In a 200 V servo motor, twelve coils sit side by side on bobbins, and neighbours belong to different phases. This part insulates one side of a coil from its neighbour and lengthens the surface path from its wire to the steel yoke.

Take radii from the motor's axis and widths from the tooth's centre plane.

- Boundary with the next coil: a plane at 15 degrees to the tooth's centre plane. The bobbin's flanges stop at least 0.35 short of it, measured across.
- Bobbin: 205 long; outer flange's edge at radius 71.4 and half-width 18.5, about 1 thick there.
- Yoke: flat at radius 71.85.
- Barrier to reach inward past the bobbin's foot at radius 50.5.
- Surface path from wire to yoke: at least 6 mm.
- Up to 140 °C; impregnated with varnish afterwards.
- Two a coil, 72,000 a year.

At the tightest, only 0.35 mm is free beside the flange, too little for a moulded wall. Aramid paper 0.25 mm thick fits, stands the heat and takes up varnish. It is cut on a steel-rule die and folded hot, so the fold stays.

The section is an angle. Its stem follows the 15-degree boundary, just short of it, from the yoke in to radius 49.5, which is 1 mm past the bobbin's foot. Its wing is folded back over the bobbin's outer flange, in the gap under the yoke.

The wing reaches in to 13 mm from the centre plane. The surface path from the wire is then 0.2 mm out to the flange's edge, 1 mm up it, 5.5 mm under the wing and 0.25 mm round the paper's edge, about 7 mm in all.

The fold has an inside radius of 0.3 mm, slightly more than the paper's thickness. The liner is 205 mm long, so it covers the bobbin from end to end.

The model, in CadQuery:

```python
"""Slot liner. Its stem parts the coil from the next phase, and its wing lies between the bobbin and the yoke: 7 mm of creepage from the wire to the iron."""

import math
import cadquery as cq

SLOTS = 12
STACK_L = 180
SHOE_TOP = 50.4
TOOTH_TOP = 71.8
BOBBIN_END = 12.5
BOBBIN_HEADROOM = 0.2
BOBBIN_FOOT = SHOE_TOP + 0.1
BOBBIN_H = TOOTH_TOP - BOBBIN_HEADROOM - BOBBIN_FOOT
LINER_T, LINER_R, LINER_WING, LINER_FOOT, LINER_GAP = 0.25, 0.3, 6, 49.5, 0.06  # aramid paper on both sides of each coil
LINER_L = STACK_L + 2 * BOBBIN_END


def lean(depth, degrees):
    return depth * math.tan(math.radians(degrees))


def sector_width(z, gap):
    """The room across one tooth's sector, z above the bobbin's foot."""
    return 2 * (lean(BOBBIN_FOOT + z, 180 / SLOTS) - gap)


def liner_line():
    """The middle of the paper, across the bobbin and above its foot: the wing's edge, the fold, and the stem's edge."""
    gap = (LINER_GAP + LINER_T / 2) / math.cos(math.pi / SLOTS)
    top, foot = BOBBIN_H - 0.1 + LINER_T / 2, LINER_FOOT - BOBBIN_FOOT
    fold = sector_width(top, gap) / 2
    return [(fold - LINER_WING, top), (fold, top), (sector_width(foot, gap) / 2, foot)]


def liner_outline():
    """Both sides of the paper, half its thickness from the middle, with a sharp fold."""
    half, angle = LINER_T / 2, math.pi / SLOTS
    steps = [
        (0, half),
        (half * (math.tan(angle) + 1 / math.cos(angle)), half),
        (half * math.cos(angle), -half * math.sin(angle)),
    ]
    sides = list(zip(liner_line(), steps))
    outer = [(x + dx, z + dz) for (x, z), (dx, dz) in sides]
    inner = [(x - dx, z - dz) for (x, z), (dx, dz) in sides]
    return outer + inner[::-1]


liner = (
    cq.Workplane("XZ", origin=(0, LINER_L / 2, 0))
    .polyline(liner_outline())
    .close()
    .extrude(LINER_L)
)
# the inside of the fold, then the outside
liner = liner.edges("|Y").edges(">>X[-2]").fillet(LINER_R)
liner = liner.edges("|Y").edges(">X").fillet(LINER_R + LINER_T)

result = liner
```
